- Bridges two upright rails in a switchboard and carries the two insulators of the neutral bar.
- Datum: the front face of the rails' back flanges, midway between the rails.
- Rails: flanges start 200 mm from the middle and have M6 threads at ±218 mm; the webs stand 489 mm apart.
- Insulators: at ±175 mm, with 36 mm feet that stand 22 mm in front of the datum. An M10 bolt enters each from behind; head and washer take 12.8 mm.
- The cabinet's back is 13.7 mm behind the datum.
- The phase bars begin 87 mm below the saddle's centreline.
- Load: neutral bar, lugs, sensor and insulators weigh about 7 kg, with their centre some 110 mm in front of the datum.
- Dry room, up to 40 °C.
- 4,000 a year.

This part lifts two insulators 22 mm off the rails and resists the tilt of what hangs on them. A hat section does it in one piece: I laser cut and fold it from 2.66 mm galvanised steel.

The upright webs stand at ±202 mm, just past the inner edges of the rail flanges and only 27 mm from the insulators' axes, so the top has little length in which to bend. The feet run outward to ±232 mm and leave 12.7 mm to the rail webs.

The weight tilts the saddle with 69 N × 110 mm = 7.6 N m, half of it at each foot. At 64 mm wide, a foot reaches 32 mm below its screw, which then pulls with 3,800/32 = 119 N. That is little for an M6.

Under the raised top there are 19.3 mm for the 12.8 mm bolt heads, so they stay in front of the rail face. The holes are plain: 6.6 mm at the feet and 11 mm under the insulators.

The model, in build123d:

```python
"""Neutral saddle."""

from math import dist
from build123d import *

CLEAR = {3: 3.4, 4: 4.5, 5: 5.5, 6: 6.6, 8: 9, 10: 11, 12: 13.5}  # clearance holes
SIDES = (-1, 1)
RAIL_T = 2.66
STUD_X = 218
SUPPORT_HALF = 232
NEUTRAL_POSTS = 350
SADDLE_W, SADDLE_RISE, SADDLE_WEB = 64, 22, 202
UP = (Align.CENTER, Align.CENTER, Align.MIN)
CUT = Mode.SUBTRACT


def folded(points, thickness, radius):
    """The section of a bent strip, from its middle line and inner bend radius."""
    ways = [((b[0] - a[0]) / dist(a, b), (b[1] - a[1]) / dist(a, b)) for a, b in zip(points, points[1:])]
    faces = {1: [], -1: []}
    for (x, y), a, b in zip(points, [ways[0], *ways], [*ways, ways[-1]]):
        reach = thickness / 2 / (1 + a[0] * b[0] + a[1] * b[1])
        turn = a[0] * b[1] - a[1] * b[0]
        for side in SIDES:
            bend = 0 if a is b else radius if turn * side > 0 else radius + thickness
            faces[side].append(((x - side * reach * (a[1] + b[1]), y + side * reach * (a[0] + b[0])), bend))
    rim = faces[-1] + faces[1][::-1]
    with BuildSketch() as sketch:
        Polygon(*(point for point, _ in rim), align=None)
        for point, bend in rim:
            if bend:
                fillet(sketch.vertices().sort_by_distance(point)[0], bend)
    return sketch.sketch


def holes(points, diameter, z0, z1):
    with Locations(*((x, y, z0) for x, y in points)):
        Cylinder(diameter / 2, z1 - z0, align=UP, mode=CUT)


low, high = RAIL_T / 2, SADDLE_RISE - RAIL_T / 2
with BuildPart() as saddle:
    half = [(SADDLE_WEB, high), (SADDLE_WEB, low), (SUPPORT_HALF, low)]
    extrude(Plane.XZ * folded([(-x, z) for x, z in half[::-1]] + half, RAIL_T, RAIL_T), SADDLE_W / 2, both=True)
    holes([(s * STUD_X, 0) for s in SIDES], CLEAR[6], 0, RAIL_T)
    holes([(s * NEUTRAL_POSTS / 2, 0) for s in SIDES], CLEAR[10], high - RAIL_T, SADDLE_RISE)

result = saddle.part
```
